In a piston pump for concrete, a flushing box sits between the two concrete cylinders and the hydraulic cylinders that drive them. Please design its end wall on the concrete side.

Datum: the pump's centreline at ground level, x across, z up. The concrete cylinders butt against the wall at x ±114.7, z 276. They are tubes of 210 mm outside and 180.5 mm bore, in which the pistons run. On the other face sits a trough of 10 mm sheet: side walls at x ±240, floor at z 150, and flanges at z 430 that reach out to x ±315 and carry a lid.

Each drive cylinder in turn pulls trough and concrete cylinder apart with 165 kN, through this wall, 26 times a minute. It stands in water. Eight a year.

The pull enters at one cylinder and leaves through the trough's walls, so this end wall works as a beam 480 mm long. Taken as simply supported, it sees 165 kN × 125 × 355 / 480 = 15.3 kN m through the middle of a hole, where 131 mm of height is left. With 50 mm of S355 that is 15.3 × 10⁶ / (131 × 50² / 6) = 280 MPa; 40 mm would give 437 MPa and yield.

The sum ignores the trough's floor and the stiff ring of the cylinder, which both help. Fatigue at 26 strokes a minute still has to be tested.

The plate is cut to follow the trough, narrow at the floor and wide at the flanges, and overlaps it by at least 10 mm for the welds. Its two holes are 184 mm, 3.5 mm more than the bore, so a slight error in welding leaves no lip in a piston's way. Between them 45 mm of steel remains.

The part in OpenSCAD (millimetres):

```openscad
// Water box back, drawn lying flat: x is across, y is the height above ground, and z runs through the thickness from its middle.

$fn = 192;
eps = 0.01;

SIDES = [-1, 1];
EDGE_BREAK = 0.5;  // on cut edges that hands and hoses meet
OUTLET_Z = 440;
PORT_RADIUS = 200;
SWING_ANGLE = 35;
PORT_X = PORT_RADIUS * sin(SWING_ANGLE);
PORT_Z = OUTLET_Z - PORT_RADIUS * cos(SWING_ANGLE);
PUMP_BORE = 180;
WATER_BOX_PLATE = 50;

PORTS = [for (s = SIDES) [s * PORT_X, PORT_Z]];
WATER_BOX_END = [[-245, 145, 15], [245, 145, 15], [315, 430, 15], [-315, 430, 15]];

// A flat piece about z = 0 with its rim chamfered on both faces: (x, y, r) goes round that point at radius r.
module plate(thickness, corners) {
    hull()
        for (c = corners)
            translate([c[0], c[1], 0]) {
                cylinder(h = thickness - 2 * EDGE_BREAK, r = c[2], center = true);
                cylinder(h = thickness, r = c[2] - EDGE_BREAK, center = true);
            }
}

// Cuts a through hole with both of its rims chamfered.
module broken_hole(thickness, d) {
    r = d / 2;
    wide = r + EDGE_BREAK + eps;
    top = thickness / 2 + eps;
    neck = thickness / 2 - EDGE_BREAK;
    rotate_extrude()
        polygon([[0, -top], [wide, -top], [r, -neck], [r, neck], [wide, top], [0, top]]);
}

module water_box_back() {
    difference() {
        plate(WATER_BOX_PLATE, WATER_BOX_END);
        for (p = PORTS)
            translate(p)
                broken_hole(WATER_BOX_PLATE, PUMP_BORE + 4);
    }
}

water_box_back();
```
